Design the carrying layer behind the two-piece front of a removable pump wall. The front halves are glued to it and it must join them. Eight pumps, about 125 g each and reaching 69 mm back, bolt to its rear face.

From the wall's centre line and lower edge, the pump axes are at x = -83.5, -18.5, 46.5, 111.5 at 80.5 mm height, and x = -111.5, -46.5, 18.5, 83.5 at 27 mm. Each rotor must show through the front's 31 mm opening. M3 mounting screws pass 25 mm left and right of each axis. Two more screw heads, 5.7 mm across and 1.65 mm high, stand proud of each pump's face at (15, 15) and (-15, -15) from its axis.

The head's ends stand at ±152.5 mm and its lid's underside is at 107 mm; the wall must slip out forward between them. Leaking drinks can reach it. Make one.

Joining two halves calls for one uncut sheet across the seam. A 3 mm birch plywood panel, laser-cut, does that and doubles the wall to 6 mm where the pumps hang. The rear is varnished against leaks.

It measures 304 x 106.5 mm, which leaves 0.5 mm to each end and to the lid, so the wall slips out without binding.

The eight openings repeat the front's 31 mm. The mounting holes are 3.4 mm, the normal clearance for M3, because this layer sets where the pumps sit.

The proud screw heads would keep a pump off a plain sheet. Each gets a 6.1 mm hole, deep enough at 3 mm to swallow it. With 0.2 mm all round, the two heads also locate the pump before its mounting screws go in. About 2.7 mm of wood remains between these holes and the opening.

The part in CadQuery (millimetres):

```python
"""Panel backing, seen from the front. The wall's centre line, the brief's x = 0, is at x = 21 here; the lower edge is at y = 0, and the rear face, which takes the pumps, at z = 0."""

import cadquery as cq

T = 3
PLAY = 0.2  # all round each proud screw head
LOOSE = 0.5  # gap to each of the head's ends and to its lid
MID = 21  # the wall's centre line
M3_CLEAR = 3.4
HEAD_W = 311
PANEL_H = 110
PUMP_PITCH, ROW_SHIFT = 65, 28
LOWER_ROW, UPPER_ROW = 27, 80.5  # up the panel
SEAT_D = 31
SEAT_SCREWS = 50
SEATS = [(MID + s * ROW_SHIFT / 2 + (k - 1.5) * PUMP_PITCH, row) for s, row in ((1, UPPER_ROW), (-1, LOWER_ROW)) for k in range(4)]
LUG = 15
LID_SCREWS = [(LUG, LUG), (-LUG, -LUG)]
LID_SCREW_HEAD = 5.7


def at_seats(places):
    return [(x + dx, y + dy) for x, y in SEATS for dx, dy in places]


PUMP_EARS = [(s * SEAT_SCREWS / 2, 0) for s in (-1, 1)]

width = HEAD_W - 2 * (T + LOOSE)
height = PANEL_H - T - LOOSE

backing = (
    cq.Workplane("XY")
    .moveTo(MID, height / 2)
    .rect(width, height)
    .pushPoints(SEATS)
    .circle(SEAT_D / 2)
    .pushPoints(at_seats(PUMP_EARS))
    .circle(M3_CLEAR / 2)
    .pushPoints(at_seats(LID_SCREWS))
    .circle(LID_SCREW_HEAD / 2 + PLAY)  # the heads of a pump's own screws locate it
    .extrude(T)
)

result = backing
```
